A frame that looks for wafers tilts on two upright arms in our load port. This is the right-hand one. Heights are along the arm, from its pivot.

- Pivot: an 8 mm journal that reaches 8 mm into the arm from its inner side, in a flanged bush 10 mm outside with 8 mm of body.
- Frame: its sill, 15.88 mm thick front to back, stands on the arm 211 mm up. Its screw hole is 1 mm in front of the arm's middle.
- Drive: a lug with an M4 thread sits on the front face, 96 mm down. The cylinder pushes there with 68 N at most.
- Sensor lead: 1.2 mm thick, it leaves the door's arm, 18 mm inboard of this one, 36 mm up. A glued tie mount, 12.5 mm square, holds it to this arm's inner side 56 mm up. Between the two it flexes by 13.8°, as the door's arm rocks by 9.6° one way and this arm tilts by 4.2° the other. From the tie it goes on up the frame's rear. A steel strip, 14 mm wide, covers it from behind; its three holes are 97 mm apart, the lowest 12 mm below the pivot.

The arm moves in the wafers' air and is wiped with alcohol. 400 a year.

Frame and strip set the section: 15.88 mm deep like the sill, 14 mm wide like the strip. The arm is a straight bar of 6061, 314 mm long, milled and anodised.

The bush is pressed into a blind seat, 9.98 mm wide and 9.5 mm deep. The 4.5 mm of metal left outside it close off the shaft's end toward the wafers' air.

The lead lies in a groove, 3.5 mm wide and deep, in the rear face. From 66 to 78 mm up the groove is open toward the inner side, so the lead can enter from that side. The groove runs 3 mm inboard of the middle and the strip's M2.5 threads 3 mm outboard, so they miss each other.

If the frame jams and this arm takes the whole drive, it bends with 68 x 96 = 6.5 N m. Beside the groove's mouth that is at most 6,500/444 = 15 MPa.

An M5 thread in the top end holds the frame. The lug's M4 screw comes from the rear, with its head in a counterbore.

CAD program (CadQuery, mm):

```python
"""Right mapper arm."""

import math
import cadquery as cq

PITCH = {2: 0.4, 2.5: 0.45, 3: 0.5, 4: 0.7, 5: 0.8, 6: 1, 8: 1.25}
CLEARANCE = {2: 2.4, 2.5: 2.9, 3: 3.4, 4: 4.5, 5: 5.5, 6: 6.6, 8: 9}
COUNTERBORE = {3: 6, 4: 8, 5: 9.5, 6: 11}
FOIL = 0.76
TIGHT = 0.02  # a press fit's hole is reamed or bored so much under size
LEAD_IN = 0.5  # chamfer at the mouth of a seat


def row(count, pitch, middle=0):
    return [middle + (k - (count - 1) / 2) * pitch for k in range(count)]


BUSH = (8, 10, 15, 9)  # bore, outside, flange, length
MAPPER_T = 15.88
MAPPER_FOOT = -103
MAPPER_JOINT = 211
MAPPER_SILL = 12
MAPPER_ARM_W = 14
GROOVE, GROOVE_Y, GROOVE_MOUTH = 3.5, -3, 72  # for the sensor leads
MAPPER_SCREW = (5, 25, MAPPER_SILL)  # diameter, length, grip
STRIP_HOLE_Y = 3
STRIP_HOLES = row(3, 97, 85)
STRIP_SCREW = (2.5, 6, FOIL)
TAIL_ROD = (15, -96)
TAIL_LUG_SCREW = (4, 20, 11.5)


def span(size, middle=0):
    return (middle - size / 2, middle + size / 2)


def thread_depth(d, length, grip):
    return math.ceil(2 * (length - grip + 1.5 * PITCH[d])) / 2


def tap(part, face, points, screw):
    """Blind tapped holes under the parting face."""
    d, depth = screw[0], thread_depth(*screw)
    return (
        part.copyWorkplane(face).pushPoints(points).hole(d, depth)
        .copyWorkplane(face).pushPoints(points).hole(d - PITCH[d], depth + 3 * PITCH[d])
    )


mouth = span(12, GROOVE_MOUTH)
groove = span(GROOVE, GROOVE_Y)
front = cq.Workplane("XZ", origin=(0, -MAPPER_ARM_W / 2, 0))
side = cq.Workplane("ZY", origin=(-MAPPER_T / 2, 0, 0))  # local x is z, local y is y
top = cq.Workplane("XY", origin=(0, 0, MAPPER_JOINT))

arm = (
    cq.Workplane("XY", origin=(0, 0, MAPPER_FOOT))
    .rect(MAPPER_T, MAPPER_ARM_W)
    .extrude(MAPPER_JOINT - MAPPER_FOOT)
)
arm = (
    arm.copyWorkplane(front)
    .pushPoints([(0, 0)])
    .hole(BUSH[1] - TIGHT, BUSH[3] + 0.5)  # blind
    .faces("<Y")
    .edges("%CIRCLE")
    .chamfer(LEAD_IN)
)

# groove for the sensor lead
arm = (
    arm.copyWorkplane(side)
    .moveTo(mouth[0], -MAPPER_ARM_W)
    .lineTo(mouth[0], groove[1] - 1.6)
    .tangentArcPoint((1.6, 1.6))
    .lineTo(MAPPER_JOINT + GROOVE, groove[1])
    .lineTo(MAPPER_JOINT + GROOVE, groove[0])
    .lineTo(mouth[1], groove[0])
    .lineTo(mouth[1], -MAPPER_ARM_W)
    .close()
    .cutBlind(-GROOVE)
)

arm = tap(arm, top, [(1, 0)], MAPPER_SCREW)
arm = tap(arm, side, [(z, STRIP_HOLE_Y) for z in STRIP_HOLES], STRIP_SCREW)
arm = (
    arm.copyWorkplane(side)
    .pushPoints([(TAIL_ROD[1], 0)])
    .cboreHole(
        CLEARANCE[TAIL_LUG_SCREW[0]],
        COUNTERBORE[TAIL_LUG_SCREW[0]],
        MAPPER_T - TAIL_LUG_SCREW[2],
    )
)

result = arm
```
